A sprung, steered drive wheel hangs under this part, which slides up and down in the vehicle on two guides. Datum: the steering axis; y points toward the guides.

1. Above: a slewing bearing, 210 mm outside, with twelve M8 on a 187 circle. The screws go on into a ring gear below, which has a 160 mm pilot.
2. Guide legs below at x ±180: heads 48 wide and 72 long, their faces in one line at y 171.5, each with four M8 on 28 x 48.
3. Four springs, 56 mm outside, press down at x ±90, y ±180 with up to 615 N each, round M12 bolts. Angles under both y ends stop the plate's droop; one carries an M12 jacking screw at x 132, y -185, which lifts the plate with about 2,600 N to hold the wheel off the floor.
4. Steering stops: M8 posts 125 mm from the axis, at ±142.5° from x. Limit switches: two M3 each, 113 and 125 mm from the axis, at ±130.4°.
5. A cable tray on three M5 standoffs, on a 348 circle at 30°, 150° and 270°.
6. The tyre pulls up to 1,760 N in any direction, 250 mm below.
7. Room: y ±219, x ±211. Dusty.
8. 120 a year.

Everything mounts from above or below, so a flat plate serves. It is laser-cut from 15 mm S355 and drilled in a jig. Only the seats are milled: bearing, ring gear bore, springs and tray standoffs from above, both legs from below.

The peak pull makes 1,760 x 0.25 = 440 N m. Between bearing and legs the plate is 408 mm wide, which gives about 29 MPa. Elsewhere it narrows to 240 mm beside the bearing. There the jacking screw bends it: 2,600 x 0.185, less 2 x 520 x 0.18 from the two springs at that end, is 294 N m. The bore and a 9 mm screw hole on each side of it leave 62 mm of plate, at least 13 mm thick, which gives about 170 MPa without any help from bearing and gear, and about 340 MPa if the screw's side took it all. S355 yields at 355 MPa.

The bearing sits in a 210 mm pocket 2 mm deep, and the ring gear centres in a 160 mm through bore. The leg seats are milled in one set-up with their shoulders in one line, because the two guides would bind if the legs stood askew. Pockets of 57 mm keep the springs in place, and 16 mm holes pass their bolts with room to move.

Four 6.6 mm holes screw the plate down for milling.

CAD program (CadQuery, mm):

```python
"""Carrier. The seats of both guide legs are milled in one set-up, and their shoulders lie in one line."""

import math
import cadquery as cq

BAY = 440
SLEW_D = 210
SLEW_PCDS = (112, 187)
SLEW_SCREWS = 12
RING_PILOT = (160, 4)
CARRIER_T, POCKET = 15, 2
CARRIER_SIDE = [(146, -212), (146, -165), (120, -125), (120, 5), (204, 65), (204, 212)]
CARRIER_FIXTURE = (90, 320)  # holes by which it is screwed down for milling
ARM_W = 32
STOP_R = 125
STOP_POST = (22, 31)
STEER_TRIP = 123
STEER_STOP = 130
STEER_SWITCH_HOLES = (-12, 0)
TRAY_PCD, TRAY_SEAT = 348, (14, 1)
GUIDE_X = 180
GUIDE_SEAT = (26, 4)
RAIL_PLATE = (408, 12)
RAIL_SHIM = (11, 17, 0.5)
CARRIAGE = (104.6, 48, 40)
GUIDE_LEG_HEAD = (72, 22)
GUIDE_LEG_BOLTS = (28, 48)
LEG_SEAT_R = 7
SPRING_X, SPRING_Y, SPRING_HOLE = 90, 180, 16
SPRING_D = 56
PITCH = {3: 0.5, 4: 0.7, 5: 0.8, 6: 1, 8: 1.25, 10: 1.5, 12: 1.75, 16: 2}
CORE = {3: 2.5, 4: 3.3, 5: 4.2, 6: 5, 8: 6.8, 10: 8.5, 12: 10.2, 16: 14}
CLEAR = {3: 3.4, 4: 4.5, 5: 5.5, 6: 6.6, 8: 9, 10: 11, 12: 13.5}
LEAD_IN = 0.5
STOP_ANGLE = STEER_STOP + math.degrees(math.asin((ARM_W + STOP_POST[0]) / 2 / STOP_R))
SWITCH_ANGLE = STEER_TRIP + math.degrees(math.asin(ARM_W / 2 / STOP_R))
L_PLATE_WALL = {"middle": BAY / 2, "end": BAY / 2 - RAIL_SHIM[2] - RAIL_PLATE[1]}
GUIDE_Y = L_PLATE_WALL["end"] + GUIDE_SEAT[1]
GUIDE_LEG_Y = GUIDE_Y - CARRIAGE[2]
LEG_SEAT = (CARRIAGE[1] + 2 * (LEG_SEAT_R + 1), GUIDE_LEG_HEAD[0] + LEG_SEAT_R + 1)


def polar(r, angle):
    return (r * math.cos(math.radians(angle)), r * math.sin(math.radians(angle)))


LEG_SEATS = [(x, GUIDE_LEG_Y - LEG_SEAT[1] / 2) for x in (-GUIDE_X, GUIDE_X)]
LEG_BOLTS = [
    (x + i * GUIDE_LEG_BOLTS[0] / 2, GUIDE_LEG_Y - GUIDE_LEG_HEAD[0] / 2 + j * GUIDE_LEG_BOLTS[1] / 2)
    for x in (-GUIDE_X, GUIDE_X)
    for i in (-1, 1)
    for j in (-1, 1)
]
STOP_SPOTS = [polar(STOP_R, a) for a in (-STOP_ANGLE, STOP_ANGLE)]
STEER_SWITCH_SCREWS = [polar(STOP_R + x, a) for a in (-SWITCH_ANGLE, SWITCH_ANGLE) for x in STEER_SWITCH_HOLES]

top = cq.Workplane("XY", origin=(0, 0, CARRIER_T))
largest = cq.selectors.RadiusNthSelector(-1)

carrier = (
    cq.Workplane("XY")
    .polyline(CARRIER_SIDE + [(-x, y) for x, y in CARRIER_SIDE[::-1]])
    .close()
    .extrude(CARRIER_T)
    .edges("|Z")
    .fillet(15)
)

# Holes that take a pilot or a bush, with a lead-in at the mouth.
carrier = carrier.copyWorkplane(top).pushPoints([(0, 0)]).hole(RING_PILOT[0])
carrier = carrier.faces("<Z").edges("%CIRCLE").edges(largest).chamfer(LEAD_IN)
carrier = carrier.copyWorkplane(top).pushPoints([(0, 0)]).hole(SLEW_D, POCKET)
carrier = carrier.faces(">Z").edges("%CIRCLE").edges(largest).chamfer(LEAD_IN)

leg_seats = (
    cq.Workplane("XY")
    .pushPoints(LEG_SEATS)
    .box(*LEG_SEAT, POCKET, centered=(True, True, False))
    .edges("|Z")
    .fillet(LEG_SEAT_R)
)

carrier = (
    carrier.copyWorkplane(top)
    .polarArray(SLEW_PCDS[1] / 2, 0, 360, SLEW_SCREWS)
    .hole(CLEAR[8])
    .copyWorkplane(top)
    .rarray(2 * SPRING_X, 2 * SPRING_Y, 2, 2)
    .cboreHole(SPRING_HOLE, SPRING_D + 1, POCKET)
    .copyWorkplane(top)
    .pushPoints(STOP_SPOTS)
    .hole(8)
    .copyWorkplane(top)
    .rarray(*CARRIER_FIXTURE, 2, 2)
    .hole(CLEAR[6])
    .cut(leg_seats)
    .copyWorkplane(top)
    .pushPoints(LEG_BOLTS)
    .hole(CLEAR[8])
    .copyWorkplane(top)
    .polarArray(TRAY_PCD / 2, 30, 360, 3)
    .cboreHole(5, *TRAY_SEAT)
    .copyWorkplane(top)
    .pushPoints(STEER_SWITCH_SCREWS)
    .hole(3, 8)
    .copyWorkplane(top)
    .pushPoints(STEER_SWITCH_SCREWS)
    .hole(CORE[3], 8 + 3 * PITCH[3])
)

result = carrier
```
